- Centre column of a folding stool. A threaded post slides inside it and a collar slides outside. Heights are from its lower end.
- Hub at the top: bore 28.3 mm from 199 to 231 mm, then a step in to 27.2 mm. An M5 set screw with a 90 degree cone point enters at 224 mm.
- Collar liner: 28.6 mm bore, slides from 10 mm upward.
- Stop for the collar: a 3.2 mm blind rivet at 6.5 mm.
- Guide plug on the post: 25.48 mm across, can be spread by up to 0.56 mm, and needs 0.12 mm of play.
- Side load from the plug: 1,500 N at 193 mm, or 350 N at 22 mm. Don't count on support at the lower end. The collar may push the other way, with up to 340 N at 26 mm.
- In plain view; damp and sweat.
- 20,000 a year.

The liner sets the outside at 28.6 mm, a stock 1 1/8 inch size. A 1.5 mm wall leaves a 25.6 mm bore, just the plug's size plus its play. A 1.2 mm wall would leave 26.2 mm, more than the plug can spread to fill.

Cold-drawn mild steel has a smooth enough bore to use as it comes, so the tube is only sawn, turned at one end and drilled. The worst bending is 350 N × 177 mm = 62 N m at the hub's mouth. On the turned section of 744 mm³ that is 83 MPa, against a yield of 235.

The top 31.5 mm is turned to 28.33 mm, a light press fit in the hub, with a 1.5 mm lead-in. A groove 2.5 mm wide and 0.5 mm deep takes the set screw's point, so the hub can be pressed on at any angle. The tube is chromed except for this end, where plating would upset the fit. A 3.3 mm hole takes the stop rivet.

The part in CadQuery (millimetres):

```python
"""Tube. Its upper end is turned to a light press fit, with a lead-in and a groove for the set screw's point."""

import cadquery as cq

PIVOT_Z = 249
TUBE_D, TUBE_Z = 28.6, 25
TUBE_WALL, TUBE_L, STOP_HOLE, STOP_Z = 1.5, 231, 3.3, 6.5  # cold drawn, with a smooth bore
SEAT_BORE, TUBE_PRESS, TUBE_LEAD, SET_GROOVE = 28.3, 0.03, (1.5, 0.25), (2.5, 0.5)  # the turned end in the hub; lengths and depths
HUB_BOTTOM = -25
MOUTH_LEAD = (1, 0.5)
HUB_SEAT = TUBE_Z + TUBE_L - PIVOT_Z
TUBE_BORE = TUBE_D - 2 * TUBE_WALL

TUBE_END_D, TUBE_END_L = SEAT_BORE + TUBE_PRESS, HUB_SEAT - HUB_BOTTOM - MOUTH_LEAD[0] / 2

r, end, bore, (lead, lead_depth) = TUBE_D / 2, TUBE_END_D / 2, TUBE_BORE / 2, TUBE_LEAD

tube = (
    cq.Workplane("XZ")
    .polyline([
        (bore, 0),
        (r, 0),
        (r, TUBE_L - TUBE_END_L - 0.3),
        (end, TUBE_L - TUBE_END_L),
        (end, TUBE_L - lead),
        (end - lead_depth, TUBE_L),
        (bore, TUBE_L),
    ])
    .close()
    .revolve(360, (0, 0, 0), (0, 1, 0))
)

groove = (
    cq.Workplane("XY", origin=(0, 0, PIVOT_Z - TUBE_Z - SET_GROOVE[0] / 2))
    .circle(TUBE_D / 2)
    .circle(TUBE_END_D / 2 - SET_GROOVE[1])
    .extrude(SET_GROOVE[0])
)

# for the stop rivet
stop_hole = cq.Workplane("YZ", origin=(0, 0, STOP_Z)).circle(STOP_HOLE / 2).extrude(TUBE_D)

result = tube.cut(groove).cut(stop_hole)
```
